This part stands on the floor under a painting robot, carries the whole turning arm, lets the cables in from behind and holds the waist's end stop; 300 are needed a year. Measured from the waist axis and the floor, it takes the waist reducer's fixed face (Ø176, 126 up, nine M12 threads on Ø142), a cable sleeve pressed into Ø64 below that face with an O-ring round its Ø70 collar, a stop block whose foot lies 136 up with a tenon 38 long, 27.9 wide and 44 deep centred 211 behind, and a connector plate of 236 by 118 centred 71 up, 265 behind; the turning skirt, Ø274, begins 134 up. M16 bolts hold it to a plate of 650 by 500, and it bears 2,695 N m of tipping from the shoulder drive besides the arm's weight, 2,450 N m of twist and an estimated 70 kN at the stop, with grease above the reducer face and paint mist outside.

One ductile iron sand casting joins the cone under the reducer, the connector box and the foot, so no welded seam carries the load. The cone's wall is 11 to 12 mm and the box's about 10. The ceiling is 16 mm under the reducer, with a boss round each screw. After a 3 mm spot face below and a 1.6 mm O-ring gland above, 13.4 mm is left under each head. At full twist a screw's share is 2,450 / (9 × 0.071) = 3.8 kN.

The stop's blow must not hang on a screw. The tenon stands in a mortise 39 by 28 and 44.5 deep, cut into a thick beam under the box's roof. A gland round each carrier screw and one round the sleeve's collar hold O-rings that keep the grease in.

The foot is 490 by 404 with eight Ø18 holes. A strip 160 wide across the sole is relieved by 3 mm, so the foot bears at front and rear. Four Ø8 holes in the top hold the casting to its milling fixture and later drain it.

The part in CadQuery (millimetres):

```python
"""Base."""

from math import cos, radians, sin, tan
import cadquery as cq

EAST, WEST, NEAR, UP, DOWN = (1, 0, 0), (-1, 0, 0), (0, -1, 0), (0, 0, 1), (0, 0, -1)
DRAFT = 1
PITCH = {3: 0.5, 4: 0.7, 5: 0.8, 6: 1, 8: 1.25, 10: 1.5, 12: 1.75}
CLEARANCE = {3: 3.4, 4: 4.5, 5: 5.5, 6: 6.6, 8: 9, 10: 11, 12: 13.5}
COUNTERBORE = {4: 7.6, 5: 9.5, 6: 11, 8: 14, 10: 17.5, 12: 20}
EDGE_BREAK = 0.5  # on cut edges that a hand meets
SPOT_FACE = 3  # under the carrier screws, deep enough to clean up a cored face
CORD = 2
SQUEEZED = 0.8


class Holes:
    """Like holes: their mouths, the way in, and the depth of the full diameter or of the thread."""

    def __init__(self, at, way, d, depth, kind="drill", through=False, head=(0, 0), fine=0, lead=0):
        self.at = at
        self.way = way
        self.d = d
        self.depth = depth
        self.kind = kind  # or "tap"
        self.through = through
        self.head = head  # counterbore: diameter, depth
        self.fine = fine  # the pitch, if not coarse
        self.lead = lead  # the chamfer at the mouth

    @property
    def pitch(self):
        return self.fine or PITCH[self.d]

    @property
    def drill_d(self):
        return round(self.d - self.pitch + 0.01, 1) if self.kind == "tap" else self.d

    @property
    def drill_depth(self):
        return self.depth + (3 * self.pitch if self.kind == "tap" and not self.through else 0)


class Seat:
    """A stepped bore: (diameter, depth from the mouth) for each step, and each step's lead-in chamfer."""

    def __init__(self, at, way, steps, leads=(0.8,)):
        self.at = at
        self.way = way
        self.steps = steps
        self.leads = leads

    @property
    def stages(self):
        """Diameter, from, to and lead-in of each step."""
        starts = [0, *(depth for _, depth in self.steps)]
        return [(d, start, end, lead) for (d, end), start, lead in zip(self.steps, starts, self.leads + (0,) * len(self.steps))]


def middle(span):
    return (span[0] + span[1]) / 2


def extent(span):
    return span[1] - span[0]


def polar(r, angle):
    return r * cos(radians(angle)), r * sin(radians(angle))


def ring(count, circle, first=0):
    return [polar(circle / 2, first + 360 * k / count) for k in range(count)]


def on_x(x, points):
    return [(x, y, z) for y, z in points]


def on_z(z, points):
    return [(x, y, z) for x, y in points]


def tapped(at, way, size, depth, through=False):
    return Holes(at, way, size, depth, "tap", through)


def clear(at, way, size, depth, sunk):
    return Holes(at, way, CLEARANCE[size], depth, through=True, head=(COUNTERBORE[size], sunk))


def earth_threads(at, way):
    """M4 in a bare spot face, one for each wire."""
    return Holes(at, way, 4, 9, "tap", head=(16, 1.5))


def gauge_hole(at, way, depth=6):
    """One on each side of a joint: the two taper pins of the zeroing gauge seat in them at the axis's zero."""
    return Holes([at], way, 4, depth)


def gland(d):
    """The step round a spigot in which an O-ring is squeezed by a fifth."""
    return round(d + 2.7 * CORD, 1), SQUEEZED * CORD


R1_OUTPUT = 176
J1_BOLTS = ring(9, 142, 30)
FOOT, FOOT_X, FOOT_T, PAD_T = (490, 404, 75), -19, 18, 22
PAD_GAP = (326, 246)  # between the corner pads
RELIEF = (160, 3)
CONE = (354, 304, 129)  # diameter at the foot and at the top, height
BASE_WALL, BASE_CEILING, BASE_BOSS = 10, 110, (196, 132)
BOX_X, BOX_W, BOX_TOP = (-265, -184), 240, 132
NECK_W, NECK_TOP = 144, 115
BOX_MOUTH = (202, 90, 70)  # width, height, its middle above the floor
STOP_PAD = (40, 84, -235, 142)  # length, width, middle, top
STOP_SCREW_X, STOP_W, STOP_FLOOR = -243, 28, 136  # the stop block stands in a slot across its pad
TENON = (38, 44, 7)
TENON_X = -211
TENON_PLAY = 0.5
MORTISE = (TENON[0] + 2 * TENON_PLAY, TENON[1] + TENON_PLAY, 6)
STOP_BEAM, STOP_BEAM_X = [(-75, 125), (-75, 106), (-30, 84), (30, 84), (75, 106), (75, 125)], (-236, -184)  # round the mortise, under the box's roof
J1_FACE = 126
ANCHORS = Holes(on_z(PAD_T, [(FOOT_X + sx * x, sy * y) for sx in (-1, 1) for sy in (-1, 1) for x, y in ((216, 147), (179, 182))]), DOWN, 18, PAD_T, through=True, lead=EDGE_BREAK)
SLEEVE_COLLAR, SLEEVE_GLAND = 70, 2.7  # an O-ring is squeezed between the cable sleeve's collar and the wall of a gland so deep
BASE_SEAT = Seat((0, 0, BASE_BOSS[1]), DOWN, ((R1_OUTPUT, 6), (SLEEVE_COLLAR + 2 * SQUEEZED * CORD, 6 + SLEEVE_GLAND), (SLEEVE_COLLAR + 0.4, 11), (64, 22)), (0.8, 0.5, 0, 0.5))
BOLT_BOSS = (28, 108)  # under the ceiling, round each carrier screw: diameter at the root, its face above the floor
BASE_BOLTS = clear(on_z(BOLT_BOSS[1], J1_BOLTS), UP, 12, J1_FACE - BOLT_BOSS[1], SPOT_FACE)
SCREW_RING = 14  # an O-ring round each of these screws closes the floor of the grease room
BASE_GLANDS = [Seat(at, DOWN, (gland(SCREW_RING),), ()) for at in on_z(J1_FACE, J1_BOLTS)]
BASE_DRAINS = Holes(on_z(CONE[2], ring(4, 236, 45)), DOWN, 8, CONE[2] - BASE_CEILING, through=True, lead=EDGE_BREAK)  # they also take the milling fixture's screws
J1_OUTLET = Holes([(0, 155, 118)], NEAR, 8, 12, "tap", fine=1)  # old grease leaves from under the reducer's carrier
J1_OUTLET_WAYS = [Holes(J1_OUTLET.at, NEAR, 7, 78), Holes([(0, 76, J1_FACE)], DOWN, 6, 10)]
BASE_GAUGE = gauge_hole((155, 0, 118), WEST, 7)
PANEL = (236, 118, 71)
PANEL_SCREWS = [(y, z) for y in (-108, 0, 108) for z in (-53, 53)]
BOX_THREADS = tapped(on_x(BOX_X[0], [(y, PANEL[2] + z) for y, z in PANEL_SCREWS]), EAST, 5, 10)
STOP_THREAD = tapped([(STOP_SCREW_X, 0, STOP_FLOOR)], DOWN, 12, 14, True)
BRACKET_HOLES = [(-18, -15), (-18, 15)]
BRACKET = cq.Plane((-108, 0, BASE_CEILING), NEAR, DOWN)  # a hand reaches it through the connector box
BRACKET_THREADS = tapped([BRACKET.toWorldCoords(p).toTuple() for p in BRACKET_HOLES], UP, 5, 7.5)
BASE_EARTH = earth_threads([(-46, 8, BASE_CEILING)], UP)


def revolved(profile):
    """A solid of revolution about z from (diameter, z) corners."""
    points = [(d / 2, z) for d, z in dict.fromkeys(profile)]
    return cq.Workplane("XZ").polyline(points).close().revolve(360, (0, 0, 0), (0, 1, 0))


def rounded(size, corner):
    return cq.Sketch().rect(*size).vertices().fillet(corner)


def sink(body, cutter, at, way):
    """Cuts a revolved tool into the body from its mouth."""
    return body.cut(cutter.val().moved(cq.Location(cq.Plane(at, normal=way))))


def drill(body, *patterns):
    for holes in patterns:
        (wide, sunk), deep = holes.head, holes.drill_depth
        profile = [(0, 0), (wide, 0), (wide, sunk), (holes.d, sunk)] if sunk else [(0, 0), (holes.d, 0)]
        if holes.lead:
            mouth = profile[1][0]
            profile[1:2] = [(mouth + 2 * holes.lead, 0), (mouth, holes.lead)]
        profile += [(holes.d, holes.depth)]
        profile += [(0, deep)] if holes.through else [(holes.drill_d, holes.depth), (holes.drill_d, deep), (0, deep + holes.drill_d / 2 * tan(radians(20)))]
        cutter = revolved(profile)
        for at in holes.at:
            body = sink(body, cutter, at, holes.way)
    return body


def bore(body, *seats):
    for seat in seats:
        profile = [corner for d, start, end, lead in seat.stages for corner in ((d + 2 * lead, start), (d, start + lead), (d, end))]
        body = sink(body, revolved([(0, 0), *profile, (0, profile[-1][1])]), seat.at, seat.way)
    return body


def base_skin():
    box = (
        cq.Workplane(origin=(middle(BOX_X) - 2, 0, 0))
        .placeSketch(rounded((extent(BOX_X) + 8, BOX_W + 4), 6))
        .extrude(BOX_TOP, taper=DRAFT)
        .faces(">Z").edges().fillet(3)
    )
    stop_pad = (
        cq.Workplane(origin=(STOP_PAD[2], 0, BOX_TOP))
        .placeSketch(rounded(STOP_PAD[:2], 4))
        .extrude(STOP_PAD[3] - BOX_TOP, taper=3)
    )
    x, y = STOP_PAD[0] / 2 + 1, STOP_PAD[1] / 2 + 1
    root = cq.selectors.BoxSelector((STOP_PAD[2] - x, -y, BOX_TOP - 0.1), (STOP_PAD[2] + x, y, BOX_TOP + 0.1), boundingbox=True)
    box = box.union(stop_pad).edges(root).fillet(3)

    neck = (
        cq.Workplane(origin=(BOX_X[1] + 30, 0, 0))
        .rect(100, NECK_W)
        .extrude(NECK_TOP, taper=DRAFT)
        .faces(">Z").edges("|X").fillet(5)
    )

    half = (
        cq.Sketch()
        .polygon([(0, 0), (CONE[0] / 2 + 8, 0), (CONE[0] / 2 + 8, FOOT_T), (CONE[0] / 2, FOOT_T), (CONE[1] / 2, CONE[2]), (0, CONE[2]), (0, 0)])
        .vertices(cq.selectors.BoxSelector((1, 1, -1), (CONE[0] / 2 + 1, CONE[2] + 1, 1)))
        .fillet(5)
    )
    cone = cq.Workplane("XZ").placeSketch(half).revolve(360, (0, 0, 0), (0, 1, 0))

    # the seams of the neck with the box and with the cone
    y, z = NECK_W / 2 + 1, NECK_TOP + 1
    box_seam = cq.selectors.BoxSelector((-185, -y, -1), (-181, y, z), boundingbox=True)
    cone_seam = cq.selectors.BoxSelector((-172, -y, -1), (-130, y, z), boundingbox=True)
    body = neck.union(box).edges(box_seam).fillet(6)
    body = body.union(cone).edges(cone_seam).fillet(4)

    skin = (
        cq.Workplane(origin=(FOOT_X, 0, 0))
        .placeSketch(rounded(FOOT[:2], FOOT[2]))
        .extrude(PAD_T, taper=DRAFT)
    )
    for plane, gap in (("XZ", PAD_GAP[0]), ("YZ", PAD_GAP[1])):
        top = gap / 2
        bottom = top - (PAD_T - FOOT_T) * tan(radians(30))
        channel = (
            cq.Workplane(plane, origin=(FOOT_X, 0, 0))
            .polyline([(-top, PAD_T), (-bottom, FOOT_T), (bottom, FOOT_T), (top, PAD_T)])
            .close()
            .extrude(FOOT[0], both=True)
        )
        skin = skin.cut(channel)
    boss = cq.Workplane(origin=(0, 0, CONE[2])).circle(BASE_BOSS[0] / 2).extrude(BASE_BOSS[1] - CONE[2], taper=3)
    return skin.union(body).union(boss)


def base_room():
    """Inside the cone, the neck and the connector box."""
    room = (
        revolved([(0, -1), (CONE[0] - 16, -1), (CONE[1] - 14, BASE_CEILING), (0, BASE_CEILING)])
        .faces(">Z").edges().fillet(8)
    )
    face_d = BOLT_BOSS[0] - 2 * (BASE_CEILING - BOLT_BOSS[1]) * tan(radians(30))
    bolt_boss = revolved([(0, BOLT_BOSS[1]), (face_d, BOLT_BOSS[1]), (BOLT_BOSS[0], BASE_CEILING), (0, BASE_CEILING)])
    for x, y in J1_BOLTS:
        room = room.cut(bolt_boss.translate((x, y, 0)))
    shaft = cq.Workplane().circle(56 / 2).extrude(BASE_BOSS[1] + 1)
    passage = cq.Workplane("YZ", origin=(-100, 0, 60)).placeSketch(rounded((NECK_W - 24, 90), 10)).extrude(-110)
    chamber = (
        cq.Workplane("YZ", origin=(BOX_X[0] + 16, 0, 69))
        .placeSketch(rounded((BOX_W - 2 * BASE_WALL, 106), 8))
        .extrude(extent(BOX_X) - 16 - BASE_WALL)
        .faces("<X or >X").edges().fillet(3)
    )
    mouth = cq.Workplane("YZ", origin=(BOX_X[0] - 10, 0, BOX_MOUTH[2])).placeSketch(rounded(BOX_MOUTH[:2], 8)).extrude(30)
    beam = (
        cq.Workplane("YZ", origin=(STOP_BEAM_X[0], 0, 0))
        .placeSketch(cq.Sketch().polygon(STOP_BEAM + STOP_BEAM[:1]).vertices().fillet(2))
        .extrude(extent(STOP_BEAM_X))
    )
    return room.union(shaft).union(passage).union(chamber).union(mouth).cut(beam)


base = base_skin().cut(base_room())
base = base.cut(cq.Workplane("YZ", origin=(BOX_X[0], 0, 0)).rect(600, 600).extrude(-20))
rear, sole = (base.faces(side).val().outerWire().Edges() for side in ("<X", "<Z"))
base = base.newObject(rear + [edge for edge in sole if not any(edge.isSame(other) for other in rear)]).chamfer(EDGE_BREAK)
base = base.faces(">Z").edges().chamfer(EDGE_BREAK)

base = base.cut(cq.Workplane().rect(RELIEF[0], 2 * FOOT[1]).extrude(RELIEF[1]))
base = base.edges("|X").filter(lambda e: abs(e.Center().z - RELIEF[1]) < 1e-3).chamfer(EDGE_BREAK)

base = base.cut(cq.Workplane(origin=(STOP_PAD[2], 0, STOP_FLOOR)).rect(2 * STOP_PAD[0], STOP_W).extrude(STOP_PAD[3] - STOP_FLOOR))
base = base.cut(cq.Workplane(origin=(TENON_X, 0, STOP_FLOOR)).placeSketch(rounded((MORTISE[0], STOP_W), MORTISE[2])).extrude(-MORTISE[1]))

base = bore(base, BASE_SEAT, *BASE_GLANDS)
base = drill(base, ANCHORS, BASE_BOLTS, BASE_DRAINS, BOX_THREADS, STOP_THREAD, BASE_EARTH, BRACKET_THREADS, *J1_OUTLET_WAYS, J1_OUTLET, BASE_GAUGE)

# the drains' lower mouths, that no countersink reaches, are broken by hand
base = (
    base.edges("%CIRCLE")
    .filter(lambda e: abs(e.radius() - BASE_DRAINS.d / 2) < 1e-3 and abs(e.Center().z - BASE_CEILING) < 1e-3)
    .chamfer(EDGE_BREAK)
)

result = base
```
